- Closes the rear of a robot arm's base and carries its electrical sockets.
- Datum: middle of the base plate's top edge line, seen from behind; x right, y up, in mm.
- Below: a 6 mm aluminium base plate, to which the wall is joined for good.
- Above: a removable 2 mm hood. Its outer line rises at x = ±154 to y = 26, slopes to (±80, 67) and runs level between.
- A motor 45 mm in diameter passes through on an axis at (30, 33). It is lowered in with the arm, from above.
- A cowl over the motor has M4 screws at (-14, 33) and (74, 33). Its flange lies on the wall's outside from x = -20 to 80 and from y = 2 to 64.
- Three M12 sockets with M16 x 1.5 threads: (-112, 20), (-62, 32) and (112, 20).
- Only plugging loads; rain and mud outside. Yearly need: 30.

The wall holds sockets and a cowl but no arm load. The threads decide its thickness: 6 mm gives four turns of M16 x 1.5. It is 5052, which welds well to the base plate, laser-cut flat, tapped, and powder-coated after welding. The weld runs along the inside: a bead outside would hold the cowl's flange off the wall, as it starts 2 mm above the base plate.

Its outline follows the hood's inside with a 0.4 mm gap, so the hood drops over it. Sealant then fills the gap against rain. The gable is 303 mm wide and 64.6 mm high.

A round hole would stop the motor from coming down with the arm. I therefore cut a notch, 48 mm wide with a round floor and open at the top. It clears the motor by 1.5 mm all round and leaves a 9 mm bridge above the base plate, so the wall stays in one piece. The cowl covers the notch outside up to y = 64, and sealant closes the 1 mm between its top edge and the hood. Its two M4 threads stand 44 mm from the motor's axis, with 18 mm of metal between thread and notch.

The model, in CadQuery:

```python
"""Base rear wall."""

import cadquery as cq

DECK_Z = 325
PORT = 16  # M16 x 1.5 thread of the M12 panel sockets and glands
TURRET_Z = 420
BASE, HOOD_T, HOOD_BEND, WALL_T = (356, 300, 6), 2, 2, 6
HOOD = [(178, 2), (154, 2), (154, 26), (80, 67)]  # half of the hood's outer line above the base plate
BASE_TOP = DECK_Z + BASE[2]
BASE_SOCKETS = [(-112, 20), (-62, 32), (112, 20)]
COWL_SCREWS = 88
SIZE_32_REACH = 39
WORM_CENTRES, WORM_DEPTH = 30, 17  # first stage
MOTOR_D = 45

HOOD_LINE = HOOD + [(-x, z) for x, z in HOOD[::-1]]
WORM_Z = TURRET_Z - SIZE_32_REACH - WORM_DEPTH - BASE_TOP


def base_wall():
    """A gable that stands just inside the hood."""
    gap = HOOD_T + 0.4
    return (
        cq.Workplane("XY")
        .polyline([(HOOD[1][0], -gap), *HOOD_LINE[2:-2], (-HOOD[1][0], -gap)])
        .close()
        .offset2D(-gap, "intersection")
        .extrude(WALL_T)
        .edges("|Z")
        .edges("not <Y")
        .fillet(HOOD_BEND)
    )


result = (
    base_wall()
    .faces(">Z")
    .workplane(origin=(0, 0, 0))
    .pushPoints([(WORM_CENTRES, WORM_Z)])
    .hole(MOTOR_D + 3)
    .pushPoints([(WORM_CENTRES, WORM_Z + 20)])
    .rect(MOTOR_D + 3, 40)
    .cutThruAll()  # the motor drops in from above
    .pushPoints(BASE_SOCKETS)
    .hole(PORT)
    .pushPoints([(WORM_CENTRES + i * COWL_SCREWS / 2, WORM_Z) for i in (-1, 1)])
    .hole(4)
)
```
